- Seals the joint between a robot's cast base and its rear cover, against paint mist from outside and a few mbar of purge air from inside.
- Datum: the robot's mid-plane (y) and the floor (z), in mm.
- Both joint faces share one outline, a band drawn round circles (y, z, radius): (±31, 34, 22), (±35, 112, 36), (±30, 152, 20), (0, 132, 41), (0, 51, 40). Only the base's top is then milled lower, flat at z = 172 between y = ±24, for a stop post; its wall is down to 4 mm thick there.
- The castings' walls are 5 mm thick at the joint, with bosses of at least 6 mm radius at the screws.
- Six M4 screws pass at (±35, 164), (±64, 104) and (±41, 24). Tightened, the faces stand 0.8 mm apart.
- Thinners and gun wash, ketones and esters, reach the outer edge.
- The cover comes off for service.
- Yearly need: 300.

Ketones rule out FKM, which swells in them. Expanded PTFE resists them and is soft enough to settle on milled cast faces. Sheet of 1 mm squeezes to the 0.8 mm gap.

The outer edge lies 0.4 mm inside the castings' outline, so nothing shows or catches. At the top, that outline alone would take the gasket to z = 172.6, up to 0.6 mm above the base's milled flat. So its top edge is cut to a straight line at z = 171.6, 0.4 mm below the flat, which leaves 3.6 mm of band in the middle. The inner edge follows the 5 mm wall, which leaves a band 4.6 mm wide. At each screw the band grows into an eye of 5.5 mm radius round a 4.5 mm hole. That keeps 3.25 mm of gasket all round the screw, and it stays on the boss.

At 300 a year a knife plotter cuts the shape straight from the sheet, and no punching die has to be paid for. A laser is ruled out: PTFE gives off toxic fumes when it burns, hydrogen fluoride among them.

The part in build123d (millimetres):

```python
"""Rear gasket, drawn flat: x is the robot's y, and y is its height z above the floor."""

import math
from build123d import *

GASKET = 1
CLEAR = {2: 2.4, 2.5: 2.9, 3: 3.4, 4: 4.5, 5: 5.5, 6: 6.6}


def pairs(*spots):
    """Each spot and its mirror image in the first coordinate."""
    return [(s * a, b) for a, b in spots for s in (-1, 1)]


BARREL_WALL = 5
HOUSING = [(31, 34, 22), (35, 112, 36), (30, 152, 20), (0, 132, 41), (-30, 152, 20), (-35, 112, 36), (-31, 34, 22), (0, 51, 40)]  # (y, z, radius)
REAR_SPOTS = pairs((35, 164), (64, 104), (41, 24))


def outline(circles, inset=0):
    """The face within a band laid anticlockwise round circles (x, y, radius); a negative radius is a hollow."""
    hubs = [(Vector(x, y), r - inset) for x, y, r in circles]
    turns = [math.atan2((b - a).Y, (b - a).X) - math.acos((p - q) / (b - a).length) for (a, p), (b, q) in zip(hubs, hubs[1:] + hubs[:1])]
    at = lambda k, t: hubs[k][0] + Vector(math.cos(t), math.sin(t)) * hubs[k][1]
    edges = []
    for k, (_, r) in enumerate(hubs):
        sweep = (turns[k] - turns[k - 1]) % math.tau - (math.tau if r < 0 else 0)
        edges.append(Edge.make_three_point_arc(at(k, turns[k - 1]), at(k, turns[k - 1] + sweep / 2), at(k, turns[k])))
        edges.append(Edge.make_line(at(k, turns[k]), at((k + 1) % len(hubs), turns[k])))
    return Face(Wire(edges))


def ties(face, spots, r):
    """Outlines of bosses round screws, each run out to the nearest edge of a face."""
    ends = [face.outer_wire().closest_points(Vertex(x, y, 0))[0] for x, y in spots]
    return [[(x, y, r), (end.X, end.Y, r)] for (x, y), end in zip(spots, ends)]


outer = outline(HOUSING, 0.4)
inner = outline(HOUSING, BARREL_WALL)
spots = REAR_SPOTS
d = 4
tab = 5.5
top = 171.6  # straight top edge, 0.4 below the base's milled flat

with BuildPart() as flat:
    with BuildSketch():
        add(outer)
        add(inner.cut(*(outline(tie) for tie in ties(outer, [s for s in spots if outer.is_inside(s)], tab))), mode=Mode.SUBTRACT)
        with Locations(*spots):
            Circle(tab)
            Circle(CLEAR[d] / 2, mode=Mode.SUBTRACT)
        with Locations((0, top)):
            Rectangle(80, 5, align=(Align.CENTER, Align.MIN), mode=Mode.SUBTRACT)
    extrude(amount=GASKET / 2, both=True)

result = flat.part
```
